This hollow shaft drives a robot wrist's tilt, while a second shaft spins inside it. Positions run from the wrist centre back toward the forearm.

- Outside: 50 x 80 x 16 bearings at 61.5 to 77.5 and 255.5 to 271.5, in 80 mm seats. Between these the wrist's bore is 84.
- Front: a bevel gear, its hub from 44 to 61 with a 38 mm involute spline, and a 40-bore shim behind it. An M34x1 nut, 6 high, holds it. Nothing may reach in front of 37.5.
- Rear: the drive shaft's 35 mm involute spline enters as far forward as 238. Both splines are module 0.8.
- Inner shaft: 22 across, in a 22 x 28 x 16 drawn-cup needle bearing at 39 to 55 and a 20 x 32 x 7 ball bearing at 176 to 183. A 28 mm coupling turns behind that.

Torque peaks at 47 N m, at 1,500 rpm in grease. 3,000 a year.

Everything lies on one line, so this is a turned part, 233.5 long, in C45. The needle bearing brings its own hardened cup, so no surface here needs hardening.

Two 50 mm journals are ground at the ends of a 56 mm body, whose shoulders place the bearings. The nose steps down through a 40 mm land, which centres shim and gear, to the 38 spline and the M34 thread. Its neck has 3 mm of wall over the needle seat. At 47 N m that carries about 11 MPa in torsion.

Inside, the bore is 28 for the needle cup, then 25 round the inner shaft, then 32 for the ball bearing and the coupling. A snap-ring groove holds the ball bearing. The 35 spline is broached in from the rear, and a recess 37 across and 4 long in front of it gives the broach's chips room.

CAD program (build123d, mm):

```python
"""Quill. z = 0 is its front end, 38 behind the wrist centre, and z points to the rear."""

import itertools
import math
from typing import NamedTuple
from build123d import *

FOREARM = 1280
PLAY = 0.04  # off a spigot or a pin that slides into its bore
RING_TIGHT = 0.006  # a bearing's k5 journal is so much over its size, and its K7 seat so much under
RING_FREE = 0.016  # the G6 seat of an outer ring that floats is so much over
CUP_TIGHT = 0.02
SHIM = 0.5  # picked from 0.3 to 0.7 when the gears are set
SNAP_GROOVES = {32: 33, 62: 63.2}
SNAP_THICK = 1.5
BEARINGS = {"6901": (12, 24, 6), "6902": (15, 28, 7), "6804": (20, 32, 7), "6004": (20, 42, 12), "6807": (35, 47, 7),
            "6010": (50, 80, 16), "6912": (60, 85, 13), "6822": (110, 140, 16), "22206": (30, 62, 25)}
NEEDLES = {"HK2012": (20, 26, 12), "HK2216": (22, 28, 16)}
SPLINE_TIP, SPLINE_BORE, SPLINE_NECK = -0.2, -2.5, -4
SPLINE_MODULE, SPLINE_PLAY, RUN_OUT = 0.8, 0.06, 8.5
GLAND_WIDE = 4


def point(axis, level, at=(0, 0)):
    """The point at this level along the axis; at gives the other two coordinates, in the order x, y, z."""
    u, v = at
    return Vector({"X": (level, u, v), "Y": (u, level, v), "Z": (u, v, level)}[axis])


def stand(axis, level, at=(0, 0), way=1, turn=0):
    """The place of a round piece whose own z points along (way 1) or against (-1) the axis."""
    return Plane(point(axis, level, at), x_dir=point(axis, 0, (1, 0)), z_dir=point(axis, way)).location * Rot(0, 0, turn)


def polar(radius, angle, centre=(0, 0)):
    return centre[0] + radius * math.cos(math.radians(angle)), centre[1] + radius * math.sin(math.radians(angle))


class Seat(NamedTuple):
    """A round cut from mouth to floor. cored: open before the cut; island: left standing; fit: finished, with a lead-in."""
    name: str
    axis: str
    mouth: float
    floor: float
    d: float
    at: tuple = (0, 0)
    cored: float = 0
    fit: bool = False
    island: float = 0


class Flat(NamedTuple):
    """A face or pocket milled from mouth to floor, within an outline drawn round circles (u, v, radius). cored: cast open, with stock."""
    name: str
    axis: str
    mouth: float
    floor: float
    circles: list
    cored: bool = False


class Track(NamedTuple):
    """An O-ring groove that isn't round: its middle runs round circles (u, v, radius)."""
    name: str
    axis: str
    mouth: float
    floor: float
    circles: list


class Holes(NamedTuple):
    """Holes from mouth to floor. kind: drill, flat (a counterbore), ream or tap; frame: for holes on a slant; tip: the drill's angle."""
    name: str
    axis: str
    mouth: float
    floor: float
    d: float
    spots: list
    kind: str = "drill"
    pitch: float = 0
    frame: Location = None
    tip: float = 140


class Splined(NamedTuple):
    """A step of a shaft or of a bore that carries a spline."""
    d: float
    long: float


class Round(NamedTuple):
    """A turned piece along z from 0: steps (diameter, length), grooves outside and recesses inside (diameter, z, width), threads (d, pitch, from, to)."""
    outside: list
    inside: list = ()
    grooves: list = ()
    threads: list = ()
    edge: float = 0.5
    recesses: list = ()

    @property
    def length(self):
        return sum(length for _, length in self.outside)

    def splines(self, inside=False):
        """Nominal size, from and to of each."""
        sizes, less = (self.inside, SPLINE_BORE) if inside else (self.outside, SPLINE_TIP)
        ends = itertools.accumulate(length for _, length in sizes)
        return [(round(step.d - less), end - step.long, end) for step, end in zip(sizes, ends) if isinstance(step, Splined)]


def snap_groove(bore, z):
    return SNAP_GROOVES[bore], z, SNAP_THICK + 0.1


def journal(bearing):
    return BEARINGS[bearing][0] + RING_TIGHT


def tight_seat(bearing):
    return NEEDLES[bearing][1] - CUP_TIGHT if bearing in NEEDLES else BEARINGS[bearing][1] - RING_TIGHT


def free_seat(bearing):
    return BEARINGS[bearing][1] + RING_FREE


def width(bearing):
    return (BEARINGS | NEEDLES)[bearing][2]


def spline_end(size, long):
    """The steps from a shaft's end to its shoulder: the spline, and the neck that the hob runs out in."""
    return [Splined(size + SPLINE_TIP, long - RUN_OUT), (size + SPLINE_NECK, RUN_OUT)]


def spline_teeth(size):
    """Their number, and their profile shift."""
    teeth, rest = divmod(round((size + SPLINE_TIP) / SPLINE_MODULE, 3) - 2, 1)
    return int(teeth), round(rest / 2, 3)


def spline_hub(size, long):
    return Splined(size + SPLINE_BORE, long)


BIG_MITRE, SMALL_MITRE = (2.5, 28, 10, 38, 56, 44, 61), (2.5, 20, 10, 18, 28, 16.5, 37)
(NUT_SEAT, BIG_HEEL), (MITRE_TOE, SMALL_HEEL) = BIG_MITRE[5:], SMALL_MITRE[5:]
SHAFT_D = {"J4": 60, "J5": 35, "J6": 20}
CHIP_ROOM = 4
J4_CARRIER = -1008
WRIST_REAR = FOREARM + J4_CARRIER
BIG_BACK = BIG_HEEL + SHIM
BIG_LAND = (40 - PLAY, 1.5)
NUT_THREAD, NUT_HIGH = (34, 1), 6
QUILL_NOSE = NUT_SEAT - NUT_HIGH
QUILL_END = WRIST_REAR - SHIM
QUILL_SOCKET = 236
STUB_BEARING = 176
MITRE_NOSE = Round([(NUT_THREAD[0], NUT_HIGH + 1), *spline_end(BIG_MITRE[3], BIG_BACK - BIG_LAND[1] - NUT_SEAT - 1), BIG_LAND], grooves=[(32.4, NUT_HIGH - 1, 2)],
                   threads=[(*NUT_THREAD, 0, NUT_HIGH - 1)])
QUILL_JOURNAL, NEEDLE_SEAT = (journal("6010"), width("6010")), (tight_seat("HK2216"), width("HK2216") + 1)
QUILL = MITRE_NOSE._replace(
    outside=[*MITRE_NOSE.outside, QUILL_JOURNAL, (56, QUILL_END - BIG_BACK - 2 * width("6010")), QUILL_JOURNAL],
    inside=[NEEDLE_SEAT, (25, STUB_BEARING - 2 - QUILL_NOSE - NEEDLE_SEAT[1]), (29, 2), (free_seat("6804"), QUILL_SOCKET - STUB_BEARING),
            spline_hub(SHAFT_D["J5"], QUILL_END - QUILL_SOCKET)],
    recesses=[snap_groove(32, STUB_BEARING + width("6804") - QUILL_NOSE), (37, QUILL_SOCKET - CHIP_ROOM - QUILL_NOSE, CHIP_ROOM)])


def outline(*corners):
    """A face through corners (u, v) or (u, v, radius)."""
    with BuildSketch() as face:
        with BuildLine():
            Polyline([c[:2] for c in corners], close=True)
        make_face()
        for u, v, radius in (c for c in corners if len(c) == 3):
            fillet(face.vertices().sort_by_distance((u, v, 0))[0], radius)
    return face.sketch


def tangents(circles):
    """The straight runs of a belt laid anticlockwise round circles (u, v, radius); a negative radius is a hollow."""
    runs = []
    for a, b in zip(circles, [*circles[1:], circles[0]]):
        out = math.degrees(math.atan2(b[1] - a[1], b[0] - a[0]) - math.acos((a[2] - b[2]) / math.dist(a[:2], b[:2])))
        runs.append((polar(a[2], out, a), polar(b[2], out, b)))
    return runs


def belt(*circles):
    """The face inside such a belt."""
    runs = tangents(circles)
    with BuildSketch() as face:
        with BuildLine():
            for (start, end), (onward, _) in zip(runs, runs[1:] + runs[:1]):
                Line(start, end)
                if math.dist(end, onward) > 1e-6:
                    TangentArc(end, onward, tangent=Vector(end) - Vector(start))
        make_face()
    return face.sketch


def slab(sketch, axis, start, end, edge=0, draft=0, heel=0, mode=Mode.ADD):
    """Extrudes a sketch along the axis, narrowing by draft; edge rounds its end, heel its start."""
    face = sketch.face()
    with BuildPart() as part:
        extrude(face if face.normal_at().Z > 0 else -face, abs(end - start), taper=draft)
        for radius, level in ((edge, -1), (heel, 0)):
            if radius:
                fillet(part.faces().sort_by(Axis.Z)[level].edges(), radius)
    plane = {"X": Plane.YZ, "Y": Plane.XZ, "Z": Plane.XY}[axis]
    solid = part.solid() if plane.z_dir.dot(point(axis, end - start)) > 0 else part.solid().mirror(Plane.XY)
    add(solid.moved(Pos(point(axis, start)) * plane.location), mode=mode)


def turned(profile, axis="Z", at=(0, 0), mode=Mode.ADD, seam=0):
    """Revolves a profile of (radius, level) or (radius, level, fillet) about the axis."""
    add(Solid.revolve(Plane.XZ * outline(*profile).face(), 360, Axis.Z).moved(stand(axis, 0, at, turn=seam)), mode=mode)


def drum(d, start, end, axis="Z", at=(0, 0), bore=0, mode=Mode.ADD):
    turned([(bore / 2, start), (d / 2, start), (d / 2, end), (bore / 2, end)], axis, at, mode)


LEAD_IN = 0.6


def drilled(holes):
    """Diameter and full depth of the drill that comes before a tap or reamer."""
    deep = abs(holes.mouth - holes.floor)
    return {"tap": (round(holes.d - holes.pitch, 2), deep + 2 * holes.pitch), "ream": (holes.d - 0.15, deep + 1)}.get(holes.kind, (holes.d, deep))


def hole_cutter(holes):
    deep, (d, full) = abs(holes.mouth - holes.floor), drilled(holes)
    tip = 0 if holes.kind == "flat" else d / 2 / math.tan(math.radians(holes.tip / 2))
    if holes.kind == "ream":
        deep = full
    step = [(d / 2, -deep), (d / 2, -full)] if full > deep else []
    return Solid.revolve(Plane.XZ * outline((0, 0), (holes.d / 2, 0), (holes.d / 2, -deep), *step, (0, -full - tip)).face(), 360, Axis.Z)


def cutters(cut):
    """The solids that a seat, a face or a set of holes takes away."""
    way = 1 if cut.mouth > cut.floor else -1
    if isinstance(cut, Holes):
        cutter = hole_cutter(cut)
        return [cutter.moved((cut.frame or Location()) * stand(cut.axis, cut.mouth, spot, way)) for spot in cut.spots]
    with BuildPart() as cutter:
        if isinstance(cut, Flat):
            slab(belt(*cut.circles), cut.axis, cut.floor, cut.mouth)
        elif isinstance(cut, Track):
            outer, inner = [belt(*[(u, v, radius + side * GLAND_WIDE / 2) for u, v, radius in cut.circles]) for side in (1, -1)]
            slab(outer - inner, cut.axis, cut.floor, cut.mouth)
        else:
            r = cut.d / 2
            mouth = [(r, cut.mouth - way * LEAD_IN), (r + LEAD_IN, cut.mouth)] if cut.fit else [(r, cut.mouth)]
            turned([(cut.island / 2, cut.floor), (r, cut.floor), *mouth, (cut.island / 2, cut.mouth)], cut.axis, cut.at)
    return cutter.solids()


def machine(cuts):
    """Takes the faces, then the seats, then the holes off the piece that is being built."""
    for kind in ((Flat, Track), Seat, Holes):
        solids = [solid for cut in cuts if isinstance(cut, kind) for solid in cutters(cut)]
        if solids:
            add(solids, mode=Mode.SUBTRACT)


def steps(sizes):
    """The corners (radius, z) of stepped diameters."""
    points, z = [], 0
    for d, length in sizes:
        points += [(d / 2, z), (d / 2, z + length)]
        z += length
    return points


def section(piece):
    """Half the section of a turned piece, up the outside and down the inside, with its outer corners chamfered."""
    sharp = [Vector(p) for p in steps(piece.outside) + steps(piece.inside or [(0, piece.length)])[::-1]]
    points = []
    for a, b, c in zip(sharp[-1:] + sharp, sharp, sharp[1:] + sharp[:1]):
        if b.X > 0 and (b - a).cross(c - b).Z > 0:
            size = min(piece.edge, 0.45 * (b - a).length, 0.45 * (c - b).length)
            points += [b + (a - b).normalized() * size, b + (c - b).normalized() * size]
        else:
            points.append(b)
    return [(p.X, p.Y) for p in points]


def flank(module, teeth, backlash, shift=0, depths=(1.25, 1)):
    """An involute flank from root to tip: radius, and degrees from the tooth's middle."""
    pitch, pressure = module * teeth / 2, math.radians(20)
    base, root, tip = pitch * math.cos(pressure), pitch + (shift - depths[0]) * module, pitch + (shift + depths[1]) * module

    def half(radius):
        slope = math.acos(min(1, base / radius))
        return math.degrees(((math.pi / 2 + 2 * shift * math.tan(pressure)) * module - backlash) / (2 * pitch) + math.tan(pressure) - pressure - math.tan(slope) + slope)

    low = max(base, root)
    return [(r, half(r)) for r in [root] * (base > root) + [low, (low + tip) / 2, tip]]


def cut_teeth(module, teeth, shift, backlash, start, end):
    """Cuts the gaps between the teeth."""
    side, pitch, overrun = flank(module, teeth, backlash, shift, (1.25, 1.05)), 360 / teeth, 0.2
    with BuildSketch(Plane.XY.offset(start - overrun), mode=Mode.PRIVATE) as gap:
        with BuildLine():
            lower, upper = [polar(r, a) for r, a in side], [polar(r, pitch - a) for r, a in side]
            ThreePointArc(*lower[-3:])
            ThreePointArc(*upper[-3:])
            Polyline(*lower[-3::-1], *upper[:-2])
            Polyline(lower[-1], polar(side[-1][0] + 1, pitch / 2), upper[-1])
        make_face()
    add([Solid.extrude(gap.sketch.face().rotate(Axis.Z, k * pitch), (0, 0, end - start + 2 * overrun)) for k in range(teeth)], mode=Mode.SUBTRACT)


def broached(size):
    """The corners of the broach for a hub's spline."""
    teeth, shift = spline_teeth(size)
    side = flank(SPLINE_MODULE, teeth, 0, shift, (0.55, 1.15))
    return [polar(r, 360 * k / teeth + a) for k in range(teeth) for r, a in [(r, -a) for r, a in side] + side[::-1]]


def broach(size, start, end):
    """Cuts a hub's spline."""
    add(Solid.extrude(Face(Wire.make_polygon([(x, y, start) for x, y in broached(size)])), (0, 0, end - start)), mode=Mode.SUBTRACT)


piece = QUILL
cuts = ()

with BuildPart() as part:
    turned(section(piece))
    for d, z, wide in piece.grooves:
        drum(d + 10, z, z + wide, bore=d, mode=Mode.SUBTRACT)
    for d, z, wide in piece.recesses:
        drum(d, z, z + wide, mode=Mode.SUBTRACT)
    for size, start, end in piece.splines():
        cut_teeth(SPLINE_MODULE, *spline_teeth(size), SPLINE_PLAY, start, end)
    for spline in piece.splines(inside=True):
        broach(*spline)
    machine(cuts)

result = part.part
```
